A turning beacon on top of a switch box shows which way a valve stands. It needs a cover that people can see through from every side and from above. Origin: beacon's axis at the box's top face; mm.

- Box: flat face with an O-ring 50 × 1.5 in a groove from Ø49.6 to Ø53.4; four M3 threads, 7.5 deep, on a 54 × 38 rectangle.
- Beacon: half an ellipsoid of radius 22.5, from z 0.5 to its crown at z 28.5. It turns 135° and sits loosely on its shaft, so the cover must keep it from rising more than 0.3.
- Screw heads, Ø5.6 × 2.4, should not stand proud.
- Protection IP65; damp, oily air and knocks from tools.
- 500 a year.

Clear and able to take a knock: that points to polycarbonate, injection moulded. The shell is half an ellipsoid, 23.5 in radius and 29.5 high inside, so it stays about 1 clear of the beacon all round. It narrows toward the crown and leaves its core without added draft. The wall is 1.5.

A small pip hangs inside the crown and ends at z 28.7. The beacon can rise only 0.2 before it touches, and the pip's Ø2 tip hardly rubs.

The flange is Ø56 and 3 thick, and covers the O-ring's groove with 1.3 to spare. Four ears carry the Ø3.4 screw holes. They lie 33 from the axis, well outside the ring, so the holes need no seals. Round each hole a collar rises to 6.5, which sinks the 2.4 high screw head in a recess 3.5 deep.

The part in CadQuery (millimetres):

```python
"""Dome."""

import math
import cadquery as cq

BLEND = 4
DOME_R, DOME_H, DOME_WALL, DOME_RIM_D, DOME_RIM_H = 25, 31, 1.5, 56, 3
EAR_X, EAR_Y, EAR_D, DOME_M = 54, 38, 10.5, 3
EAR_BOSS_D, EAR_H, EAR_SEAT_D, EAR_FILLET, PARTING_LAND = 9.2, 6.5, 6.6, 0.5, 0.5
BEACON_H = 28
BEACON_LIFT = 0.5
PIP_D = 2  # inside the dome's crown; it keeps the beacon down
BEACON_PLAY = 0.2
CLEARANCE = {3: 3.4, 4: 4.5, 5: 5.5, 6: 6.6, 8: 9, 10: 11, 16: 17.5}
MOULD_DRAFT = 1


def disc(d, z0, z1):
    """A round boss, or when cut a hole, between two heights."""
    return cq.Workplane(origin=(0, 0, z0)).circle(d / 2).extrude(z1 - z0)


def taper(d0, d1, z0, z1):
    return cq.Workplane(obj=cq.Solid.makeCone(d0 / 2, d1 / 2, z1 - z0, pnt=cq.Vector(0, 0, z0)))


def lean(height, angle):
    """How far a drafted wall draws in over this height."""
    return height * math.tan(math.radians(angle))


def on_corners(x, y):
    return [(i * x / 2, k * y / 2) for i in (-1, 1) for k in (-1, 1)]


DOME_SCREWS = on_corners(EAR_X, EAR_Y)


def dome_section(r, height, wall):
    return (
        cq.Sketch()
        .ellipse(r, height)
        .ellipse(r - wall, height - wall, mode="s")
        .push([((r + 1) / 2, (height + 1) / 2)])
        .rect(r + 1, height + 1, mode="i")
    )


def flange(plane, inset=0):
    """The round rim with its four ears blended in, drawn in by the inset."""
    rim, half, blend = DOME_RIM_D / 2 - inset, EAR_D / 2 - inset, BLEND + inset
    reach = math.hypot(EAR_X, EAR_Y) / 2
    across = half + blend
    along = math.sqrt((rim + blend) ** 2 - across**2)
    k = rim / (rim + blend)

    def at(angle, u, v):
        c, s = math.cos(angle), math.sin(angle)
        return (u * c - v * s, u * s + v * c)

    a = math.atan2(EAR_Y, EAR_X)
    ears = [a, math.pi - a, math.pi + a, 2 * math.pi - a]
    outline = plane.moveTo(*at(ears[0], along, -half))
    for ear, following in zip(ears, ears[1:] + ears[:1]):
        outline = (
            outline.lineTo(*at(ear, reach, -half))
            .threePointArc(at(ear, reach + half, 0), at(ear, reach, half))
            .lineTo(*at(ear, along, half))
            .tangentArcPoint(at(ear, along * k, across * k), relative=False)
            .tangentArcPoint(at(following, along * k, -across * k), relative=False)
            .tangentArcPoint(at(following, along, -half), relative=False)
        )
    return outline.close()


draw = 2 * lean(EAR_H - DOME_RIM_H, MOULD_DRAFT)
drafted_h = DOME_RIM_H - PARTING_LAND

land = flange(cq.Workplane()).extrude(PARTING_LAND)
drafted = flange(
    flange(cq.Workplane(origin=(0, 0, PARTING_LAND))).workplane(offset=drafted_h),
    lean(drafted_h, MOULD_DRAFT),
).loft(ruled=True)
shell = (
    cq.Workplane("XZ")
    .placeSketch(dome_section(DOME_R, DOME_H, DOME_WALL))
    .revolve(360, (0, 0, 0), (0, 1, 0))
)

dome = (
    land.union(drafted)
    .cut(disc(2 * DOME_R - DOME_WALL, 0, DOME_RIM_H))
    .union(shell)
)
# the ring where the dome rises from the flange
dome = dome.edges(cq.selectors.NearestToPointSelector((0, 0, DOME_RIM_H))).fillet(DOME_WALL)
dome = dome.union(taper(PIP_D, 3 * PIP_D, BEACON_LIFT + BEACON_H + BEACON_PLAY, DOME_H - DOME_WALL))

boss = taper(EAR_BOSS_D, EAR_BOSS_D - draw, DOME_RIM_H, EAR_H)
seat = taper(EAR_SEAT_D, EAR_SEAT_D + draw, DOME_RIM_H, EAR_H)
hole = disc(CLEARANCE[DOME_M], 0, DOME_RIM_H)
for x, y in DOME_SCREWS:
    dome = (
        dome.union(boss.translate((x, y, 0)))
        .cut(seat.translate((x, y, 0)))
        .cut(hole.translate((x, y, 0)))
    )

dome = (
    dome.edges("%CIRCLE")
    .filter(lambda e: min(abs(e.radius() - d / 2) for d in (EAR_BOSS_D, EAR_SEAT_D)) < 0.01)
    .fillet(EAR_FILLET)
)

result = dome
```
